At the front of a robot's wrist, one ring must hold the last reducer in place and carry the seal round the turning tool flange. Measured forward from the wrist's front face, which is 67 mm in diameter, the reducer's flange is 63 mm across and 5 mm thick, with eight holes for M3 on a 57 mm circle, in line with threads in the wrist. Its body in front of that is 50 mm across and ends at 11.5 mm. The 40 mm tool flange turns from 12 to 24 mm, and its front 6 mm must stay free for tools. The seal is 40 x 48 x 4 mm. The joint's zero position has to be readable here, against a line on the tool flange's front that points to the wrist's left at zero. Peak torque is 30 N m, coolant splashes the face, and the yearly need is 1,000.

Everything here is round and lies close together, so the ring is turned from C45, drilled and blackened. Steel suits the thin wall, about 1.5 mm, that remains between the seal's bore and the screw heads.

The ring is 69 mm in diameter and its front lies at 17.5 mm, which leaves 6.5 mm of the tool flange free. Inside, it steps down round the reducer: 63 mm over the flange, 50.5 mm over the body, then a 42 mm opening that clears the turning flange by 1 mm. In front of that, a 48 mm bore takes the seal against a shoulder.

The skirt round the reducer's flange stops 0.5 mm short of the wrist. If it touched, the eight M3 screws could clamp the ring and leave the reducer loose; this way their whole force goes through the reducer's flange. A liquid gasket on both faces of that flange keeps out the coolant that enters by the gap and the screw holes. The heads are sunk into the front. A line engraved there, between two screws, marks the zero position.

CAD program (OpenSCAD, mm):

```openscad
// End ring.

$fn = 96;
eps = 0.01;

CLEARANCE = 3.4;  // M3, ISO 273
HEAD = 5.5;  // M3, ISO 4762
LEAD_IN = 0.5;
TICK = 1;  // engraved mastering mark: width, depth, length
TICK_DEPTH = 1;
ZERO_TICK = 5;

// J6 reducer
FLANGE = [63, 5];  // diameter, thickness
FLANGE_SCREWS = [57, 8];  // circle, count
BODY = [50, 11.5];  // diameter, top
SEAL = [48, 4];  // outer diameter, width

END_RING = [69, 17.5];  // diameter, top
END_RING_LIFT = 0.5;  // its skirt stays off the wrist, so that its screws clamp the reducer's flange
GRIP = 14;
FLANGE_D = 40;

// Half section, with a lead-in on each outer corner.
module end_ring_profile() {
    c = LEAD_IN;
    outside = END_RING[0] / 2;
    flange = FLANGE[0] / 2;
    body = (BODY[0] + 0.5) / 2;
    lip = (FLANGE_D + 2) / 2;
    seal = SEAL[0] / 2;

    bottom = END_RING_LIFT;
    top = END_RING[1];
    lip_bottom = BODY[1] + 0.5;
    seal_seat = top - SEAL[1];

    polygon([
        [outside - c, bottom], [outside, bottom + c],
        [outside, top - c], [outside - c, top],
        [seal + c, top], [seal, top - c],
        [seal, seal_seat],
        [lip + c, seal_seat], [lip, seal_seat - c],
        [lip, lip_bottom + c], [lip + c, lip_bottom],
        [body, lip_bottom],
        [body, FLANGE[1] + c], [body + c, FLANGE[1]],
        [flange, FLANGE[1]],
        [flange, bottom + c], [flange + c, bottom]
    ]);
}

module screw_holes() {
    for (k = [0 : FLANGE_SCREWS[1] - 1])
        rotate([0, 0, (k + 0.5) * 360 / FLANGE_SCREWS[1]])
            translate([FLANGE_SCREWS[0] / 2, 0, 0]) {
                // screw seat
                translate([0, 0, GRIP])
                    cylinder(d = HEAD + 0.5, h = END_RING[1] - GRIP + eps);
                // screw hole
                translate([0, 0, FLANGE[1] - 1])
                    cylinder(d = CLEARANCE, h = GRIP - FLANGE[1] + 1 + eps);
            }
}

module zero_mark() {
    translate([29, 0, END_RING[1] - TICK_DEPTH])
        linear_extrude(TICK_DEPTH + 0.5)
            hull()
                for (x = [-1, 1] * ZERO_TICK / 2)
                    translate([x, 0]) circle(d = TICK);
}

difference() {
    rotate_extrude($fn = 192) end_ring_profile();
    screw_holes();
    zero_mark();
}
```
